In a robot's shoulder gearbox the motor stands too far from the joint to drive it directly. An intermediate gear bridges the gap. Positions are along its axis, from the bearing's outer face.

- Driven wheel: module 2, 82 teeth, 20°, from 0 to 18 mm; centres 164 mm apart.
- Motor pinion: module 2, 20 teeth, from −0.5 to 19.5 mm; centres 102 mm apart.
- Ball bearing 30 × 62 × 16 on a fixed post, from 0 to 16 mm. The gear must not drift along it.
- The post's boss, up to 41 mm across, begins at 16 mm.
- Peak tooth force 750 N at each mesh, both directions, up to 1,100 rpm in oil.
- Backlash 0.2 mm a mesh, shared equally by both gears.
- 150 needed yearly.

Both centre distances give the same answer: 2 × 164 / 2 − 82 = 82 teeth. The tips are then 168 mm across.

The bearing sits inside the gear, so the tooth forces pass within 1 mm of its middle and hardly tilt the wheel. Its seat is 61.99 mm, a light grip, and 16 mm deep. A 2 mm lip with a 56 mm opening stops the outer ring and clears the post's boss. The lip keeps the gear from drifting outward only; towards the boss the grip alone is too unsure, so the ring is fitted with retaining compound. Seat and lip make up the 18 mm width, which matches the driven wheel.

Each tooth is loaded on both flanks in every turn. The load is low, 750 / (18 × 2) = 21 MPa before the form factor, so wear decides the steel. I hob 16MnCr5, carburise it, and grind the seat afterwards to remove distortion. The teeth are 0.1 mm thin for their share of the backlash.

The part in CadQuery (millimetres):

```python
"""Idler."""

import math
import cadquery as cq

BEARING_GRIP = 0.01  # k5 journals, N7 seats


def polar(radius, angle, centre=(0, 0)):
    return (centre[0] + radius * math.cos(math.radians(angle)), centre[1] + radius * math.sin(math.radians(angle)))


def stepped(start, *lands, bore=False, edge=0.5):
    """The profile (diameter, z) of lands (diameter, z of its end), with a chamfer on each corner that stands out."""
    way, points = (-1 if bore else 1), []
    for k, (d, end) in enumerate(lands):
        first, last = (edge if j in (-1, len(lands)) else min(edge, way * (d - lands[j][0]) / 2) for j in (k - 1, k + 1))
        points += [(d - 2 * way * first, start), (d, start + first)] if first > 0 else [(d, start)]
        points += [(d, end - last), (d - 2 * way * last, end)] if last > 0 else [(d, end)]
        start = end
    return [p for k, p in enumerate(points) if k == 0 or math.dist(p, points[k - 1]) > 1e-6]


def tip_diameter(module, teeth):
    return module * (teeth + 2)


module, teeth, width = 2, 82, 18
thinned = 0.05  # its share of the backlash, in modules
bearing_od, bearing_width = 62, 16

outside = stepped(0, (tip_diameter(module, teeth), width))
inside = stepped(0, (bearing_od - BEARING_GRIP, bearing_width), (56, width), bore=True)


def turn(outside, inside):
    """Revolves a turned piece about z."""
    profile = [(d / 2, z) for d, z in [*outside, *inside[::-1]]]
    return cq.Workplane("XZ").polyline(profile).close().revolve(360, (0, 0, 0), (0, 1, 0))


def flank(module, teeth, backlash):
    """Points (radius, half the tooth's angle in degrees) from root to tip, as a hob of 20 degrees leaves them."""
    pitch, pressure, corner = module * teeth / 2, math.radians(20), 0.3 * module
    base, thick = pitch * math.cos(pressure), math.pi * module / 4 - backlash / 2
    sunk = 1.25 * module - corner
    across = thick + sunk * math.tan(pressure) + corner / math.cos(pressure)
    points = []
    for lean in map(math.radians, (0, 40, 58, 70)):
        x, y = sunk * math.tan(lean) + corner * math.sin(lean), pitch - sunk - corner * math.cos(lean)
        points.append((math.hypot(x, y), (across + sunk * math.tan(lean)) / pitch - math.atan2(x, y)))
    low = max(points[-1][0], base)
    for share in (0.15, 0.4, 0.7, 1):
        radius = low + share * (pitch + 1.05 * module - low)
        angle = math.acos(base / radius)
        points.append((radius, thick / pitch + math.tan(pressure) - pressure - math.tan(angle) + angle))
    return [(radius, math.degrees(angle)) for radius, angle in points]


def hob(body, module, teeth, width, thinned):
    """Cuts the tooth gaps in a body; one tooth points along x."""
    half = 180 / teeth
    points = flank(module, teeth, thinned * module)
    near = [polar(r, a) for r, a in points]
    far = [polar(r, 2 * half - a) for r, a in points]
    beyond = polar(tip_diameter(module, teeth) / 2 + module, half)
    gap = (
        cq.Workplane("XY")
        .moveTo(*near[0])
        .spline(near[1:], includeCurrent=True)
        .lineTo(*beyond)
        .lineTo(*far[-1])
        .spline(far[-2::-1], includeCurrent=True)
        .close()
        .extrude(width)
        .val()
    )
    gaps = cq.Workplane("XY").polarArray(0, 0, 360, teeth).eachpoint(lambda loc: gap.moved(loc))
    return body.cut(gaps)


result = hob(turn(outside, inside), module, teeth, width, thinned)
```
